- Closes the battery bay under a small toy drone. Users open it by fingernail, without tools, every few flights.
- Datum: bay centre, z up from the ground, y toward the hinge.
- Opening: 29 mm square, with a bay 9 mm wide running on to y −22 for the latch.
- Hinge: slots 2.5 mm wide on both sides, centred on y 12.3, z 3, reaching x ±15.5. The door is dropped in from above and must swing down 95°.
- Catch: a ledge at z 2.1 in the end wall at y −22, under a pocket 0.65 mm deep and 8.6 mm wide. Room above it up to z 8.9, where a folded arm passes. A notch 4.6 mm wide in the middle of the ledge lets a fingernail in from below.
- The 8.2 g cell rests on the door at z 2.1, pressed by foam.
- Keep above z 0.5, clear of the floor. Drops from 1 m.
- 100,000 a year.

The door has to spring, hinge and carry the cell, and one ABS moulding does all three without a metal spring.

The plate is 1.1 mm thick, from z 1 to z 2.1, so its underside stays 1 mm off the ground. One edge rolls up round the hinge axis and ends in 2.3 mm pins, which drop into the slots.

The latch is an upside-down U, 8.2 mm wide and 0.9 mm thick at the bend. It rises to z 8.2, because the longer its legs, the less the plastic strains for the same travel. A barb on the outer leg hooks 0.45 mm over the ledge. Two ribs, 0.9 mm wide, run down that leg to the barb and lead it in as the door shuts.

The leg ends at z 1.1, just above the plate's underside, where a nail can reach it and a landing doesn't.

CAD program (build123d, mm):

```python
"""Battery door."""

from build123d import *

HATCH = 14.5  # half the opening
LATCH_W, LATCH_Y = 8.2, -22
HINGE_Y, HINGE_Z, HINGE_PIN_R = 12.3, 3, 1.15
DOOR_Z, DOOR_T = 1, 1.1
LATCH_TOP, LATCH_R, LATCH_T, LATCH_MID, LATCH_RIB = 8.2, 1.7, 0.9, -19.4, 0.9  # its sprung U
LATCH_BITE, LEDGE_Z = 0.45, 2.1

half, knuckle = HATCH - 0.2, HINGE_Z - DOOR_Z
bend = LATCH_TOP - LATCH_R
near, far, leg, barb = LATCH_MID + LATCH_R, LATCH_MID - LATCH_R, LATCH_Y + 0.1, LATCH_Y - LATCH_BITE
with BuildPart() as door:
    # Plate with a rolled hinge edge, knuckles and pins
    with BuildSketch(Plane.YZ):
        with Locations((HINGE_Y, HINGE_Z)):
            Circle(knuckle)
            Rectangle(4, 4, align=(Align.MAX, Align.MIN), mode=Mode.SUBTRACT)
            Rectangle(4, 4, align=(Align.MIN, Align.MIN), mode=Mode.SUBTRACT)
            Rectangle(4, 4, align=(Align.MAX, Align.MAX), mode=Mode.SUBTRACT)
            Circle(knuckle - DOOR_T, mode=Mode.SUBTRACT)
        with Locations((-half, DOOR_Z)):
            Rectangle(half + HINGE_Y, DOOR_T, align=(Align.MIN, Align.MIN))
    extrude(amount=half, both=True)
    for side in (-1, 1):
        with BuildSketch(Plane.YZ.offset(side * half)):
            with Locations((HINGE_Y, HINGE_Z)):
                Circle(HINGE_PIN_R + 0.3)
                Rectangle(HINGE_PIN_R + 0.3, knuckle - DOOR_T / 2, align=(Align.MAX, Align.MAX))
        extrude(amount=-side * 3)
        with BuildSketch(Plane.YZ.offset(side * half)):
            with Locations((HINGE_Y, HINGE_Z)):
                Circle(HINGE_PIN_R)
        extrude(amount=side * 1.1)
    # Sprung U with its barb; its end stops 0.1 above the plate's underside, where no landing touches it
    with BuildSketch(Plane.YZ):
        with BuildLine():
            Polyline((near, bend), (near + 0.3, DOOR_Z + DOOR_T), (1 - half, DOOR_Z + DOOR_T), (1 - half, DOOR_Z), (near + 0.35 - LATCH_T, DOOR_Z), (near - LATCH_T, bend))
            ThreePointArc((near - LATCH_T, bend), (LATCH_MID, LATCH_TOP - LATCH_T), (far + LATCH_T, bend))
            Polyline((far + LATCH_T, bend), (leg + LATCH_T + 0.2, LEDGE_Z + 0.5), (leg + LATCH_T + 0.1, DOOR_Z + 0.1), (leg + 0.05, DOOR_Z + 0.1), (leg, LEDGE_Z + 0.05),
                     (barb, LEDGE_Z + 0.12), (barb, LEDGE_Z + 0.5), (leg + 0.4, LEDGE_Z + 1.7), (far, bend))
            ThreePointArc((far, bend), (LATCH_MID, LATCH_TOP), (near, bend))
        make_face()
    extrude(amount=LATCH_W / 2, both=True)
    # Two ribs that lead the barb in
    for side in (-1, 1):
        with BuildSketch(Plane.YZ.offset(side * LATCH_W / 2)):
            Polygon((barb, LEDGE_Z + 0.5), (leg + 0.7, LEDGE_Z + 0.5), (far + 0.3, bend), (far, bend), (far - 0.5, bend - 0.7), align=None)
        extrude(amount=-side * LATCH_RIB)

result = door.part
```
